- Upper deck of a quadcopter; battery and payload, 4 kg together, are strapped on it.
- At full thrust they press down with 135 N, spread along the deck.
- Positions in mm from the airframe's centre, nose toward +y.
- It rests on 6 mm standoffs with M4 threads at (±23, 156), (±18.5, ±56.5) and (±23, -160).
- Two upright camera plates enter from below with 11 x 2 tabs at (±16, 138), long side fore and aft, and bear on the deck round them.
- The camera's lens is 19 mm across. Tilted fully up, it rises about 4 mm above the deck's underside near y = 145.
- Two 5.5 mm battery leads rise near (-2, -147) and (-10, -151). They are already soldered when the deck goes on.
- Outdoors; 3,000 a year; low mass.

The longest gap between standoff rows is 113 mm. Its share of the load is 135 x 113 / 316 = 48 N, which gives a moment of 48 x 113 / 8 = 680 N mm.

A solid 2 mm plate would carry that easily but heavily. I pocket 6061-T6 sheet from below to a 0.8 mm skin and leave a 2.5 mm rim, a 4 mm spine and two cross ribs at the middle standoffs. Midway along the gap the section has I = 12.5 mm⁴, so its lower edge sees 680 x 1.41 / 12.5 = 77 MPa against a yield of 276. The top stays flat for the battery but for the screw heads, and full thickness remains over the standoffs and round the camera tabs. The heads stand 2.2 mm proud and would press into the battery's cells, so I stick a 4 mm pad of firm closed-cell foam on the deck. It is cut to the deck's outline and tie slot, with 10 mm holes over the middle heads and its corners cut away round the outer ones, so the load stays spread along the deck. That load puts about 8 kPa on the pad; squeezing such foam down to the heads takes some 100, which leaves room for the straps' pull. The pad adds about 7 g.

The nose is forked, 23 mm between the prongs, so the raised lens clears by 2 mm a side. The tail has a 30 mm notch open to the rear, which lets the deck slide round the soldered leads. A tie slot, 11 x 4 mm, lies ahead of it. The left lead's side reaches x = -12.75, 0.25 mm past the edge of a 25 mm notch: the metal would chafe the insulation and could short the battery. At 30 mm the notch clears the lead by about 2 mm. The edges of the whole outline, the notch's among them, are broken by 0.3 mm, which spares the leads as the deck slides on, and the straps too. Routing and black anodising finish the part.

The model, in FreeCAD, shows the plate without its foam pad:

```python
"""Top plate."""

import FreeCAD as App
import Part
from FreeCAD import Vector
from math import radians, sin, sqrt, tan

TOP_T = 2
CHEEK_T = 2
M4_CLEAR = 4.2
BODY_HALF, EAR_R = 29, 6
END_X, NOSE_Y, TAIL_Y = BODY_HALF - EAR_R, 156, -160
MID_X, MID_Y = 18.5, 56.5
STANDOFFS = [(s * x, y) for x, y in ((END_X, NOSE_Y), (MID_X, MID_Y), (MID_X, -MID_Y), (END_X, TAIL_Y)) for s in (-1, 1)]
FORK_HALF, FORK_Y, FORK_RISE, FORK_ANGLE = 11.5, 120, 4.5, 58
NOTCH_HALF, NOTCH_Y = 15, -142.5  # clears the left battery lead by 2
EDGE_BREAK = 0.3
DIAMOND_X, DIAMOND_Y, DIAMOND_SIDE = 12.5, -87, 10.5
TIE_SLOT_Y, TIE_SLOT = -105, (11, 4)
RIM, POCKET_R, SKIN = 2.5, 2.5, 0.8  # the ribbed underside
SPINE_HALF, CROSS_RIB_HALF, CHEEK_SEAT = 2, 3.5, 3  # the top plate's ribs
CAMERA_BAY = 30
TAB_Y = 138
TAB_L = 11
TAB_PLAY = 0.1
TAB_SLOT = (TAB_L - 0.5, CHEEK_T + 2 * TAB_PLAY)
CHEEK_X = (CAMERA_BAY + CHEEK_T) / 2


def rounded(corners):
    """A polygon through corners (x, y, radius)."""
    points = [Vector(x, y, 0) for x, y, _ in corners]
    arcs = []
    for i, (x, y, radius) in enumerate(corners):
        p = points[i]
        back = (points[i - 1] - p).normalize()
        ahead = (points[(i + 1) % len(points)] - p).normalize()
        half_angle = back.getAngle(ahead) / 2
        reach = radius / tan(half_angle)
        middle = p + (back + ahead).normalize() * (radius / sin(half_angle) - radius)
        arcs.append((p + back * reach, middle, p + ahead * reach))
    edges = []
    for i, arc in enumerate(arcs):
        edges.append(Part.LineSegment(arcs[i - 1][2], arc[0]).toShape())
        edges.append(Part.Arc(*arc).toShape())
    return Part.Face(Part.Wire(edges))


def mirrored(half):
    """The corners of a right half, and those of the left."""
    return half + [(-x, y, r) for x, y, r in reversed(half) if x]


def upright_slot(x, y, separation, width):
    """A slot along y, with its end centres separation apart."""
    r, h = width / 2, separation / 2
    a, b = Vector(x + r, y - h, 0), Vector(x + r, y + h, 0)
    c, d = Vector(x - r, y + h, 0), Vector(x - r, y - h, 0)
    return Part.Face(Part.Wire([
        Part.LineSegment(a, b).toShape(),
        Part.Arc(b, Vector(x, y + h + r, 0), c).toShape(),
        Part.LineSegment(c, d).toShape(),
        Part.Arc(d, Vector(x, y - h - r, 0), a).toShape(),
    ]))


FORK_TIP_Y = NOSE_Y + EAR_R / tan(radians(90 - FORK_ANGLE) / 2)


def top_plate_pockets():
    """Three on each side of the spine; the standoffs and the camera plates bear on the full thickness."""
    outer, near, far = BODY_HALF - RIM, MID_Y - CROSS_RIB_HALF, MID_Y + CROSS_RIB_HALF
    prong, ear, slot_x, slot_half = CHEEK_X + CHEEK_SEAT, EAR_R - 1, TIE_SLOT[0] / 2 + RIM, TIE_SLOT[1] / 2 + RIM
    front = [(SPINE_HALF, far), (outer, far), (outer, NOSE_Y - ear), (prong, NOSE_Y - ear), (prong, FORK_Y + RIM), (SPINE_HALF, FORK_Y - RIM)]
    middle = [(SPINE_HALF, -near), (outer, -near), (outer, near), (SPINE_HALF, near)]
    rear = [(outer, -far), (SPINE_HALF, -far), (SPINE_HALF, TIE_SLOT_Y + slot_half), (slot_x, TIE_SLOT_Y + slot_half), (slot_x, TIE_SLOT_Y - slot_half),
            (SPINE_HALF, TIE_SLOT_Y - slot_half), (SPINE_HALF, NOTCH_Y + RIM), (NOTCH_HALF + RIM, NOTCH_Y + RIM), (NOTCH_HALF + RIM, TAIL_Y + ear), (outer, TAIL_Y + ear)]
    return [rounded([(side * x, y, POCKET_R) for x, y in pocket]) for side in (-1, 1) for pocket in (front, middle, rear)]


flare_y = FORK_TIP_Y - (BODY_HALF - FORK_HALF) * tan(radians(FORK_ANGLE))
outline = mirrored([(0, FORK_Y, 18), (FORK_HALF, FORK_Y + FORK_RISE, 2), (FORK_HALF, flare_y, 5), (BODY_HALF, FORK_TIP_Y, EAR_R),
                    (BODY_HALF, TAIL_Y - EAR_R, EAR_R), (NOTCH_HALF, TAIL_Y - EAR_R, EAR_R), (NOTCH_HALF, NOTCH_Y, 2)])
plate = rounded(outline).extrude(Vector(0, 0, TOP_T))
rims = [e for e in plate.Edges if abs(e.CenterOfMass.z - TOP_T / 2) > TOP_T / 4]
plate = plate.makeChamfer(EDGE_BREAK, rims)  # spares the battery leads and the straps

openings = []
reach = DIAMOND_SIDE / sqrt(2)
for x in (-DIAMOND_X, DIAMOND_X):
    openings.append(rounded([(x + reach, DIAMOND_Y, 1), (x, DIAMOND_Y + reach, 1), (x - reach, DIAMOND_Y, 1), (x, DIAMOND_Y - reach, 1)]))
tie_x, tie_y = TIE_SLOT[0] / 2, TIE_SLOT[1] / 2
openings.append(rounded([(tie_x, TIE_SLOT_Y - tie_y, 1), (tie_x, TIE_SLOT_Y + tie_y, 1), (-tie_x, TIE_SLOT_Y + tie_y, 1), (-tie_x, TIE_SLOT_Y - tie_y, 1)]))
for x in (-CHEEK_X, CHEEK_X):
    openings.append(upright_slot(x, TAB_Y, *TAB_SLOT))
cutters = [face.extrude(Vector(0, 0, TOP_T)) for face in openings]
for x, y in STANDOFFS:
    cutters.append(Part.makeCylinder(M4_CLEAR / 2, TOP_T, Vector(x, y, 0)))  # a 4 mm foam pad keeps the battery off the screw heads
plate = plate.cut(cutters)
plate = plate.cut([pocket.extrude(Vector(0, 0, TOP_T - SKIN)) for pocket in top_plate_pockets()])

result = plate
Part.show(result)
```
